Design the side wall of a small jumping rover's chassis; it carries two leg stubs. Datum: body centre, y rearward, z up. The inner face is at x 45. A shell slides past at x 48.2 and z ±49.

Interfaces (y, z):
- Stubs at (±29, −9.5): 12 mm boss, 32 mm square flange outside, four M2 screws on a 27 mm square.
- Bushes, 4.5 mm outside diameter, at (±5.5, −9.5).
- Bulkhead edges at y ±42: M2 screws at z 13 and 37, 2 mm dowel at z 25.
- M2.5 tie screws at (0, 11.5) and (±43, −32.5).
- M2 bracket screws at (±40, −44.5).
- M2 panel screws from outside at (0, ±41).
- Sensors 4 x 4 x 1.5 mm at (±29, −0.7) and (−5.5, −1.5), 0.5 mm proud inside. The right wall is the same piece, turned half round the z axis, which brings the third place to y 5.5; only there does it hold a sensor.

A landing puts 410 N and 44 N m on one stub. Ten a year.

The stub's moment decides the plate. Tilting about the flange's edge, 29.5 mm from the far screws, 44 N m pulls each of those two with about 750 N. A 3 mm plate of 7075-T6 gives an M2 thread 1.5 diameters of length and leaves 0.2 mm to the shell.

The outline is laser-cut, which needs no tooling. It keeps bands of metal between the joints and leaves the rest open to save weight. Seats for stubs, bushes and dowels are reamed afterwards, as a laser edge is too rough to locate them.

Screws into bulkheads, brackets and ties have countersinks, so that their heads clear the sliding shell. Stub and panel screws thread into the plate itself. Three milled pockets, 4.8 mm square and 1 mm deep, leave the 1.5 mm sensors standing 0.5 mm proud.

The model, in build123d:

```python
"""Chassis wall. With bulkheads and cross ties it holds the stubs: they tilt 0.2 degrees at take-off, and an upright landing gives 280 MPa.
It is drawn flat: the inner face lies at z = 0, x is the rover's y, and y is the rover's z."""

from build123d import *

SHOULDER_Y, SHOULDER_Z = 29, -9.5
SIDE_SCREW_Z = 41
STUB_PITCH = 27
STUB_BOSS = 12
WORM_BUSH = (5, 7, 5)
SPUR_MODULE = 0.5
SPUR_W = 3.5
LATCH_W = 7
JOURNAL = WORM_BUSH[0] - 0.02  # of the worms, and of the pinions, whose own bushes keep the teeth's load off the gearheads
SPUR_GEARS = {  # teeth, face width, bore, hub, length; each bore has a flat, as its shaft has
    "worm gear": (64, SPUR_W, 5, 9, SPUR_W + 3), "shoulder pinion": (16, SPUR_W, 3, JOURNAL, SPUR_W + 5.2),
    "sear gear": (22, LATCH_W, 6, 9, LATCH_W + 3), "release gear": (33, LATCH_W, 6, 9, 10.2), "release pinion": (13, LATCH_W, 3, JOURNAL, LATCH_W + 5.2)}
SENSOR_R, INDEX_R = 8.8, 8  # from a shoulder's axis, and from the sear's
SENSOR_POCKET = (4.8, 1, 1.1)  # in the wall: width, depth and corner
SEAR_BUSH = (3, 4.5, 3)
SEAR_Y = SPUR_MODULE * SPUR_GEARS["sear gear"][0] / 2
CASE_Y = 40
DOWEL_D = 2
WALL_T = 3
WALL_Z = 48.5
WALL_OUTLINE = [(2.5, -43.5), (2.5, -38.5), (1.2, -36), (1.2, -14.5), (9, -14.5), (13, -26), (30, -26), (39.5, -35), (39.5, -38), (36.5, -41.5), (36.5, -WALL_Z), (43.5, -WALL_Z),
                (43.5, -38), (46.5, -35), (46.5, -18), (45.3, -10), (45.3, 40), (43.3, 42), (43.3, WALL_Z), (40.7, WALL_Z), (40.7, 42), (38.7, 40), (38.7, 13), (33, 8), (27, 8),
                (4, 15), (1.2, 17), (1.2, 36), (2.5, 38.5), (2.5, 43.5)]  # one half
WALL_WINDOW = (37.5, 43, -15, -1, 2)  # under a stub's flange
TIES = [(0, 11.5), (-43, -32.5), (43, -32.5)]  # from wall to wall: a landing presses the upper one and pulls a lower one with 750 N
BULKHEAD_T = 4
BULKHEAD_SCREW_Z, BULKHEAD_DOWEL_Z = (13, 37), 25
HATCH_SCREW = (36.5, 40)
BRACKET_W = 8
BRACKET_SCREW = (HATCH_SCREW[1], BRACKET_W / 2 - WALL_Z)
FLAT_HEADS = {2: (4.48, 1.3), 2.5: (5.6, 1.5), 3: (6.72, 2)}  # ISO 10642: head diameter and key


def four(x, y):
    return [(x, y), (-x, y), (-x, -y), (x, -y)]


def shape(points):
    """A polygon that faces up, whichever way its corners run."""
    area = sum(a[0] * b[1] - a[1] * b[0] for a, b in zip(points, [*points[1:], points[0]]))
    with BuildSketch() as face:
        Polygon(*(points if area > 0 else points[::-1]), align=None)
    return face.sketch


def rounded(points, radius):
    with BuildSketch() as face:
        add(shape(points))
        fillet(face.vertices(), radius)
    return face.sketch


def section(outside, inside=()):
    """Half section of a round piece about z. Both lists are (diameter, z), rising."""
    inside = inside or [(0, outside[0][1]), (0, outside[-1][1])]
    with BuildSketch(Plane.XZ) as half:
        add(shape([(d / 2, z) for d, z in [*outside, *inside[::-1]]]))
    return half.sketch


def step(d, low, high, start=0, end=0):
    """One diameter of a section, with a chamfer at either end: negative on a shaft, positive in a bore."""
    return ([(d + 2 * start, low), (d, low + abs(start))] if start else [(d, low)]) + ([(d, high - abs(end)), (d + 2 * end, high)] if end else [(d, high)])


def bore(d, low, high, *places, start=0, end=0, plane=Plane.XY):
    """Cuts round holes in the piece that is being built, along the plane's normal."""
    with BuildPart(mode=Mode.PRIVATE) as drill:
        revolve(section(step(d, low, high, start, end)), Axis.Z)
    add([plane.location * Pos(*place) * drill.part for place in places or [(0, 0)]], mode=Mode.SUBTRACT)


def slab(face, low, high, mode=Mode.ADD, plane=Plane.XY):
    """Extrudes a flat shape between two heights of the plane."""
    extrude(plane.offset(low) * face, amount=high - low, dir=plane.z_dir, mode=mode)


def oblong(x0, x1, y0, y1, radius=0):
    corners = [(x0, y0), (x1, y0), (x1, y1), (x0, y1)]
    return rounded(corners, radius) if radius else shape(corners)


def sink(d):
    """Depth of a countersink over a hole 0.2 wider than its screw."""
    return (FLAT_HEADS[d][0] - d - 0.2) / 2


def both_ways(half):
    """The corners of a shape that is symmetric about y."""
    return [*half, *[(-x, y) for x, y in half[::-1]]]


SINK = sink(2)
SHOULDERS = [(-SHOULDER_Y, SHOULDER_Z), (SHOULDER_Y, SHOULDER_Z)]
SIDE_SCREWS = [(0, SIDE_SCREW_Z), (0, -SIDE_SCREW_Z)]
STUB_SCREWS = [(y + dy, z + dz) for y, z in SHOULDERS for dy, dz in four(STUB_PITCH / 2, STUB_PITCH / 2)]
SEARS = [(-SEAR_Y, SHOULDER_Z), (SEAR_Y, SHOULDER_Z)]
BULKHEAD_Y = CASE_Y + BULKHEAD_T / 2
WALL_SCREWS = [(way * y, z) for way in (-1, 1) for y, z in (*[(BULKHEAD_Y, z) for z in BULKHEAD_SCREW_Z], BRACKET_SCREW)]
WALL_DOWELS = [(way * BULKHEAD_Y, BULKHEAD_DOWEL_Z) for way in (-1, 1)]  # they bring the stubs into line with the drums
SENSOR_PLACES = [*[(y, z + SENSOR_R) for y, z in SHOULDERS], (-SEAR_Y, SHOULDER_Z + INDEX_R)]


def wall_face():
    with BuildSketch() as face:
        add(rounded(both_ways(WALL_OUTLINE), 1))
        add(oblong(*WALL_WINDOW), mode=Mode.SUBTRACT)
        mirror(oblong(*WALL_WINDOW), Plane.YZ, mode=Mode.SUBTRACT)
    return face.sketch


def sensor_pockets():
    with BuildSketch() as pockets:
        with Locations(*SENSOR_PLACES):
            RectangleRounded(SENSOR_POCKET[0], SENSOR_POCKET[0], SENSOR_POCKET[2])
    return pockets.sketch


with BuildPart() as wall:
    slab(wall_face(), 0, WALL_T)
    slab(sensor_pockets(), 0, SENSOR_POCKET[1], Mode.SUBTRACT)
    bore(STUB_BOSS, 0, WALL_T, *SHOULDERS)
    bore(SEAR_BUSH[1], 0, WALL_T, *SEARS)
    bore(DOWEL_D, 0, WALL_T, *WALL_DOWELS)
    bore(2, 0, WALL_T, *STUB_SCREWS, *SIDE_SCREWS)
    bore(2.2, 0, WALL_T, *WALL_SCREWS, end=SINK)
    bore(2.7, 0, WALL_T, *TIES, end=sink(2.5))

result = wall.part
```
